Index and middle finger of a printed hand turn on one common axis. Design its pin; we need 100 a year.

All distances run from the outer face of the head's seat in the palm. That seat is a pocket 7.2 mm high, 4.6 mm wide and 1.4 mm deep. Behind it the palm's bore is 5.8 mm round with flats 4.6 mm apart, fore and aft, and it ends at 33.8 mm. The fingers stand in slots from 5.9 to 12.9 and from 23.9 to 30.9 mm, and turn on the pin with 6 mm bores.

Between the slots, at 18.4 mm, a sprung tooth in the palm rises from below to 2 mm under the axis. It is 2 mm wide and gives way when something slopes it down.

Bent backwards, a finger loads the pin with 250 N fore and aft. Volunteers fit it by hand and should not be able to fit it wrongly.

The palm's tooth does the springing, so this pin can stay solid and stiff. It is printed in PLA lying on one of its flats, with the layers along its length.

It is 5.6 mm round, with flats 4.4 mm apart that key it in the palm. The section is 21.8 mm², and 250 N in double shear gives 5.7 MPa. Bending is higher and has to be tested.

The length is 33.6 mm, so both outer cheeks of the palm support it. A head of 7 by 4.4 by 1.4 mm sets the depth. The sloped nose pushes the tooth down on the way in.

At 18.4 mm the tooth springs into a groove 2.4 mm wide and 1 mm deep, where it stands 0.8 mm deep. The pin is grooved on both sides, so it can go in either way up.

The model, in FreeCAD:

```python
"""Long knuckle pin."""

import FreeCAD as App
import Part
from FreeCAD import Vector

PUSH = 0.2  # play a side where prints are pushed together
THROUGH = 60  # reach of a cut that goes right through
PIN_D, PIN_FLATS, PIN_NOSE = 5.6, 4.4, 1
PIN_HEAD, PIN_HEAD_T = 7, 1.4
CATCH = 0.8
SPRING_PLAY = 0.5  # round a spring that is printed in place
LATCH_W = 2
LAST_CHEEK = 2.5
PIN_COLLAR = 1.8
PITCH, INDEX_Y, LONGER = 18, -21, 4
FINGERS = {"index": (96, INDEX_Y, 0), "middle": (96, INDEX_Y + PITCH, LONGER), "ring": (91, INDEX_Y + 2 * PITCH, LONGER), "little": (83, INDEX_Y + 3 * PITCH, 0)}
FORK = 7
NEAR_CHEEK = -31
HEAD_RECESS = (8, -4.6, 6, 0.6)  # round-topped recess about the long knuckle pin's head: width, z from and to, depth
GROOVE_L, LONG_PIN_Y = LATCH_W + 2 * PUSH, NEAR_CHEEK + HEAD_RECESS[3]
SHORT_GROOVE = (PITCH + FORK + LATCH_W) / 2 + LAST_CHEEK + SPRING_PLAY
KNUCKLE_PINS = [(FINGERS["index"][0], LONG_PIN_Y, 1, INDEX_Y + PITCH / 2 - LONG_PIN_Y, FINGERS["middle"][1] + FORK / 2 + LAST_CHEEK + PUSH - LONG_PIN_Y),
                *((kx, ky + PITCH / 2, -1, SHORT_GROOVE, SHORT_GROOVE + GROOVE_L / 2 + PIN_COLLAR) for kx, ky, _ in (FINGERS["ring"], FINGERS["little"]))]


def knuckle_pin(groove_at, length):
    """Along y from the head's face, lying as it is printed; in the palm x stands upright and the flats face fore and aft. It is grooved on both sides, so that it goes in either way up."""
    r = PIN_D / 2
    profile = Part.makePolygon([
        Vector(0, 0, 0),
        Vector(0, 0, r),
        Vector(0, length - PIN_NOSE, r),
        Vector(0, length, r - CATCH),
        Vector(0, length, 0),
        Vector(0, 0, 0),
    ])
    pin = Part.Face(profile).revolve(Vector(0, 0, 0), Vector(0, -1, 0), 360)
    pin = pin.common(Part.makeBox(PIN_HEAD, 2 * THROUGH, PIN_FLATS, Vector(-PIN_HEAD / 2, -THROUGH, -PIN_FLATS / 2)))  # flats to print on
    pin = pin.fuse(Part.makeBox(PIN_HEAD, PIN_HEAD_T, PIN_FLATS, Vector(-PIN_HEAD / 2, 0, -PIN_FLATS / 2))).removeSplitter()
    depth = CATCH + PUSH
    for x in (-r, r):
        pin = pin.cut(Part.makeBox(2 * depth, GROOVE_L, PIN_D, Vector(x - depth, groove_at - GROOVE_L / 2, -r)))
    return pin.removeSplitter()


result = knuckle_pin(*KNUCKLE_PINS[0][3:])
Part.show(result)
```
